Bottom plate of a 60 mm square fine-positioning stage that carries 2 kg indoors. Datum: middle of the mounting face, z up; places are x/y in mm.

- User's M4 cap screws, from above: ±25/±25.
- An 8 mm flexure frame lies on top. M3 screws from below: −23/−4.5, −8/−3.5, 23/−4.5, 18.5/−20, −10/25.5, 9/25.5. Hardened 3 mm pins: ±26/0.5, and a stop pin at 21.7/10.7.
- Its moving parts must not rub: x −30 to 24.6, y 4.6 to 19.3; x −2.3 to 13.2, y −17.4 to 14.2; leaves at x ±16.2, y −6.8 to 28.2; vane at x −3, up to y 26.2.
- Connector block: x −18.35 to 4.15, y −30 to −24.4, from z 1.5 up, with room behind it for its board and plugs, up to y −20.5; M2 countersunk screws at −3.6/−27 and 1.4/−27.
- Coaxial jack on the −y face at x 12.7, z 3.7: flange 12.7 × 4.4 × 1.6, M1.6 screws 8.6 apart.
- Leads: jack to −8.6/−12.5, block to −3/18.

Thickness up to 7 mm. We need 200 yearly.

The jack sets the thickness: its flange reaches z 5.9, so the plate is 6 mm and the flange sits in a 1.6 mm deep notch without touching the frame above.

C45 is stiff and cheap, and takes the pressed pins. It is milled, ground on both faces and nickel plated. All pockets open upwards, so the frame covers the leads once it is on.

- A relief 0.5 mm deep, wider than the moving parts, keeps them off the plate.
- The pins press into 2.98 mm holes down to a step at z 2, which sets their height; a 2.7 mm hole behind lets them be driven out.
- M4 heads sink into 8 mm counterbores 4.2 deep, with 1.8 mm left beneath. M3 heads sink 3.3 mm from below, so nothing stands proud of the mounting face.
- Lead grooves are 2.4 mm wide and 2.6 deep. The two routes never cross.

The part in CadQuery (millimetres):

```python
"""Base."""

import math
import cadquery as cq

SIZE = 60
HALF = SIZE / 2
BASE_T = 6
BASE_R = 1.5
EDGE = 0.3
LEAD_IN = 0.2
MOUNT_PITCH, MOUNT_D, MOUNT_BORE, MOUNT_DEEP = 50, 4.5, 8, 4.2  # ISO 4762 M4
COARSE = {1.6: 0.35, 2: 0.4, 3: 0.5, 4: 0.7}
CLEAR = {2: 2.4, 3: 3.4}
M3_BORE, M3_BORE_DEEP = 6, 3.3
STACK_Y = -12.5
INPUT_ARM, OUTPUT_ARM = 4.1, 22  # 5.4 : 1 by geometry
PIVOT_Y = STACK_Y - INPUT_ARM
LINK_Y = PIVOT_Y + OUTPUT_ARM
LEAF_W = 1.6
LEAF_L = 14
LEAF_X = 16.2
HINGE_L = 3.4
LEVER_X0 = 2.3
ANVIL_T = 1.2
ANVIL_X = LEVER_X0 - HINGE_L - ANVIL_T
SPINE_Y0, SPINE_Y1 = 7.2, 14.2  # the leaves' roots
TAIL_Y1 = 19.3
TAB_X = 24.6  # the end that carries the stop's hole
RELIEF, RELIEF_OVER, RELIEF_R = 0.5, 1.4, 2  # in the base, under all that moves
PIN_PRESS, PIN_VENT, PIN_Z = 2.98, 2.7, 2  # each pin is pressed down to the step in its hole
DOWELS = [(26, 0.5), (-26, 0.5)]
STOP = (21.7, (SPINE_Y0 + SPINE_Y1) / 2)
TERMINAL_X = -8.6
BAY_W = 6.4
VANE_X, VANE_T, VANE_Y1 = -3, 3, 26.2
SENSOR_GAP = 0.25
ELECTRODE_T = 2
SENSOR_SLOT = SENSOR_GAP + ELECTRODE_T
SENSOR_HALF = VANE_T / 2 + SENSOR_SLOT
RECESS_X0, RECESS_X1, RECESS_Z, RECESS_R = -18.5, 4.3, 1.5, 2
RECESS_Y = -20.5
BLOCK_D = 5.6
BLOCK_SCREWS = [(-3.6, -27), (1.4, -27)]
SINK_D, SINK_UNDER = 4.48, 0.1  # ISO 10642 M2
BOARD_T = 0.8
BOARD_Y = -HALF + BLOCK_D
SENSOR_JACKS = (-6.6, 1.3)
PLUG_H = 1.5
PLUG_Y = BOARD_Y + BOARD_T + PLUG_H
COAX_X, COAX_Z = 12.7, 3.7  # SSMA jack with a two-hole flange; the coupling nut turns clear of the bench
COAX_FLANGE_T = 1.6
COAX_SCREW_PITCH = 8.6
COAX_NOTCH_W = 13.2
COAX_SCREW = 1.6
COAX_CUP_PITCH, COAX_TAP_DEEP = 1.2, 3.2
COAX_SEAT_Y = -HALF + COAX_FLANGE_T
LEAD_WAY_W, LEAD_WELL_Y, LEAD_WELL_Z = 4.4, -19, 1.4
GROOVE_W = 2.4
GROOVE_Z = 3.4
GROOVE_R = 3
GROOVE_X, GROOVE_Y = -13.7, 6.5
WELL_R, SENSOR_WELL_Y, STACK_WELL_X = 1.7, (10, 20), (-11.2, -4)
SENSOR_LEAD_Y = 18
BODY_SCREWS = [(-23, -4.5), (-8, -3.5), (23, -4.5), (18.5, -20), (-10, 25.5), (9, 25.5)]


def oblong(x0, x1, y0, y1, r, floor):
    """A pocket with round corners, from its floor to the top of the base."""
    return (
        cq.Workplane("XY", origin=(x0, y0, floor))
        .box(x1 - x0, y1 - y0, BASE_T - floor, centered=False)
        .edges("|Z")
        .fillet(r)
    )


def channel(corners, width, radius, floor):
    """The track of a cutter of that width along the given points, round at both ends."""
    path = cq.Wire.makePolygon([cq.Vector(x, y, 0) for x, y in corners]).fillet(radius)
    return (
        cq.Workplane("XY")
        .newObject([path])
        .toPending()
        .offset2D(width / 2)
        .extrude(BASE_T - floor)
        .translate((0, 0, floor))
    )


def bore(points, z, d, depth):
    """Upright holes, from that height upwards."""
    return cq.Workplane("XY", origin=(0, 0, z)).pushPoints(points).circle(d / 2).extrude(depth)


def blind_thread(at, d, depth):
    """A tapped hole along +Y, its core two pitches deeper, and the drill's point."""
    pitch = COARSE[d]
    core, end = d - pitch, depth + 2 * pitch
    return (
        cq.Workplane("XY", origin=at)
        .polyline([
            (0, 0), (d / 2, 0), (d / 2, depth),
            (core / 2, depth), (core / 2, end), (0, end + point(core)),
        ])
        .close()
        .revolve(360, (0, 0), (0, 1))
    )


def point(d):
    """The height of a 140 degree drill's point."""
    return d / 2 * math.tan(math.radians(20))


def sink(points, z, way, d):
    """90 degree cones of that mouth, pointing up (1) or down (-1)."""
    cone = cq.Solid.makeCone(d / 2, 0, d / 2, cq.Vector(0, 0, 0), cq.Vector(0, 0, way))
    return (
        cq.Workplane("XY", origin=(0, 0, z))
        .pushPoints(points)
        .eachpoint(lambda loc: cone.moved(loc), True)
    )


MOUNTS = [(sx * MOUNT_PITCH / 2, sy * MOUNT_PITCH / 2) for sx in (-1, 1) for sy in (-1, 1)]
COAX_SCREWS = [COAX_X + side * COAX_SCREW_PITCH / 2 for side in (-1, 1)]


def base_relief():
    """Under spine, leaves, vane, lever and arm"""
    over, r, floor = RELIEF_OVER, RELIEF_R, BASE_T - RELIEF
    leaves = [
        oblong(x - LEAF_W / 2 - over, x + LEAF_W / 2 + over, SPINE_Y0 - LEAF_L, SPINE_Y1 + LEAF_L, r, floor)
        for x in (-LEAF_X, LEAF_X)
    ]
    return [
        oblong(-HALF - 5, TAB_X + over, LINK_Y - LEAF_W / 2 - over, TAIL_Y1 + RELIEF, r, floor),
        *leaves,
        oblong(VANE_X - VANE_T / 2 - over, VANE_X + VANE_T / 2 + over, SPINE_Y1, VANE_Y1 + over, r, floor),
        oblong(ANVIL_X - over, LEAF_X, PIVOT_Y - LEAF_W / 2 - over, SPINE_Y1, r, floor),
    ]


def recess(back):
    """The room of socket block and board."""
    return oblong(RECESS_X0, RECESS_X1, -HALF - 5, back, RECESS_R, RECESS_Z)


def jack_well():
    return oblong(COAX_X - LEAD_WAY_W / 2, COAX_X + LEAD_WAY_W / 2, -HALF - 5, LEAD_WELL_Y, WELL_R, LEAD_WELL_Z)


def lead_wells():
    """Where the leads rise to the electrodes and to the stack"""
    return [
        oblong(VANE_X - SENSOR_HALF, VANE_X + SENSOR_HALF, *SENSOR_WELL_Y, WELL_R, GROOVE_Z),
        oblong(*STACK_WELL_X, STACK_Y - BAY_W / 2, STACK_Y + BAY_W / 2, WELL_R, GROOVE_Z),
    ]


def lead_grooves():
    """The sensor's leads pass round the stack's, and nowhere cross them"""
    x = COAX_X - COAX_CUP_PITCH / 2
    sensor = [(VANE_X, SENSOR_LEAD_Y), (VANE_X, GROOVE_Y), (GROOVE_X, GROOVE_Y), (GROOVE_X, PLUG_Y), (SENSOR_JACKS[0], PLUG_Y)]
    stack = [(x, LEAD_WELL_Y - GROOVE_W), (x, STACK_Y), (TERMINAL_X, STACK_Y)]
    return [channel(way, GROOVE_W, GROOVE_R, GROOVE_Z) for way in (sensor, stack)]


base = (
    cq.Workplane("XY")
    .box(SIZE, SIZE, BASE_T, centered=(True, True, False))
    .edges("|Z")
    .fillet(BASE_R)
    .faces(">Z")
    .edges()
    .chamfer(EDGE)
)

# the seat of the jack's flange
base = base.cut(
    cq.Workplane("XY", origin=(COAX_X, -HALF, 0)).rect(COAX_NOTCH_W, 2 * COAX_FLANGE_T).extrude(BASE_T)
)

for pocket in [*base_relief(), recess(RECESS_Y), jack_well(), *lead_wells(), *lead_grooves()]:
    base = base.cut(pocket)

base = (
    base.cut(bore(MOUNTS, 0, MOUNT_D, BASE_T))
    .cut(bore(MOUNTS, BASE_T - MOUNT_DEEP, MOUNT_BORE, MOUNT_DEEP))
    .cut(sink(MOUNTS, BASE_T, -1, MOUNT_BORE + 2 * LEAD_IN))
    .cut(bore(BODY_SCREWS, 0, CLEAR[3], BASE_T))
    .cut(bore(BODY_SCREWS, 0, M3_BORE, M3_BORE_DEEP))
    .cut(bore(BLOCK_SCREWS, 0, CLEAR[2], RECESS_Z))
    .cut(sink(BLOCK_SCREWS, 0, 1, SINK_D + 2 * SINK_UNDER))
)

for pins, top in ((DOWELS, BASE_T), ([STOP], BASE_T - RELIEF)):
    base = (
        base.cut(bore(pins, 0, PIN_VENT, BASE_T))
        .cut(bore(pins, PIN_Z, PIN_PRESS, BASE_T))
        .cut(sink(pins, top, -1, PIN_PRESS + 2 * EDGE))
    )

for x in COAX_SCREWS:
    base = base.cut(blind_thread((x, COAX_SEAT_Y, COAX_Z), COAX_SCREW, COAX_TAP_DEEP))

result = base
```
